The open outer end of a drone's port rear wing panel has to be closed against rain and dirt, on 100 aircraft a year. The panel is a hollow profile in glass-filled nylon (PA6-GF30) of 90 mm chord, 12.5 % thick, with 1 mm skins and three cells, which run from 3.2 to 17.1, 27.9 to 50.4 and 57.6 to 79.2 mm behind the leading edge; a carbon tube at 22.5 mm stops 2 mm inside the end. When the wing is folded there is 6 mm of room beyond the panel's end, and the piece sits in full sun.

A plate bonded to 1 mm edges alone would be knocked off, so it needs something to hold inside the panel. I print plate and plugs as one piece in ASA, which stands the sun; a hundred a year doesn't pay for a mould.

The plate has the panel's outline and is 2 mm thick, well within the 6 mm of room. Two plugs reach 8 mm into the front and middle cells, with 0.2 mm all round for adhesive. Nylon bonds poorly as it comes, so the panel's end and the walls of these two cells are abraded and primed first. The plugs give the plate most of its bonded area and line it up with the section. The rear cell is the thinnest and gets no plug. There is no hole for the tube, as it ends short of the plate, so the end is fully closed. It prints lying on its flat outer face, with the plugs upward and no supports.

The model, in FreeCAD:

```python
"""Port elevon tip.
The origin is the tube's centre, 22.5 mm behind the leading edge, on the plate's outer face; x runs forward, y up and z into the panel."""

import FreeCAD as App
import Part
from FreeCAD import Vector
from math import cos, pi, sqrt

CHORD, THICKNESS, CAMBER, CREST, TRAILING_T, SKIN = 90, 0.125, 0.02, 0.4, 0.9, 1
SPAR_AT = 0.25
CELLS = [(0.035, 0.19), (0.31, 0.56), (0.64, 0.88)]
GLUE_GAP = 0.1
RIB_T = 2
PLUG_L = 8


def camber(s):
    return CHORD * CAMBER * (s * (2 * CREST - s) / CREST ** 2 if s < CREST else (1 - s) * (1 + s - 2 * CREST) / (1 - CREST) ** 2)


def skin(s, side, inset=0.0):
    """A point of the upper (1) or lower (-1) skin at the share s of the chord, from the spar's centre: a NACA four-digit section."""
    def point(u):
        half = 5 * THICKNESS * CHORD * (0.2969 * sqrt(u) - 0.126 * u - 0.3516 * u ** 2 + 0.2843 * u ** 3 - 0.1036 * u ** 4) + TRAILING_T / 2 * u
        return Vector((u - SPAR_AT) * CHORD, camber(u) - camber(SPAR_AT) + side * half, 0)
    way = point(s + 0.001) - point(s)
    way.normalize()
    return point(s) + Vector(way.y, -way.x, 0) * (side * inset)


def spline(points):
    curve = Part.BSplineCurve()
    curve.interpolate(points)
    return curve.toShape()


def aerofoil():
    shares = [(1 - cos(pi * k / 20)) / 2 for k in range(21)]
    points = [skin(s, 1) for s in shares[:0:-1]] + [skin(s, -1) for s in shares]
    return Part.Face(Part.Wire([spline(points), Part.makeLine(points[-1], points[0])]))


def cells(chosen, gap=0.0):
    """The hollows between the skins and webs, or the plugs that fill them."""
    faces = []
    for s0, s1 in chosen:
        shares = [s0 + gap / CHORD + (s1 - s0 - 2 * gap / CHORD) * k / 5 for k in range(6)]
        upper = [skin(s, 1, SKIN + gap) for s in shares[::-1]]
        lower = [skin(s, -1, SKIN + gap) for s in shares]
        faces.append(Part.Face(Part.Wire([
            spline(upper),
            Part.makeLine(upper[-1], lower[0]),
            spline(lower),
            Part.makeLine(lower[-1], upper[0]),
        ])))
    return faces


hand = -1

part = aerofoil().extrude(Vector(0, 0, RIB_T))
for cell in cells(CELLS[:2], 2 * GLUE_GAP):
    plug = cell.translated(Vector(0, 0, RIB_T)).extrude(Vector(0, 0, PLUG_L))
    part = part.fuse(plug)
part = part.removeSplitter()
if hand < 0:
    part = part.mirror(Vector(0, 0, 0), Vector(1, 0, 0))

result = part
Part.show(result)
```
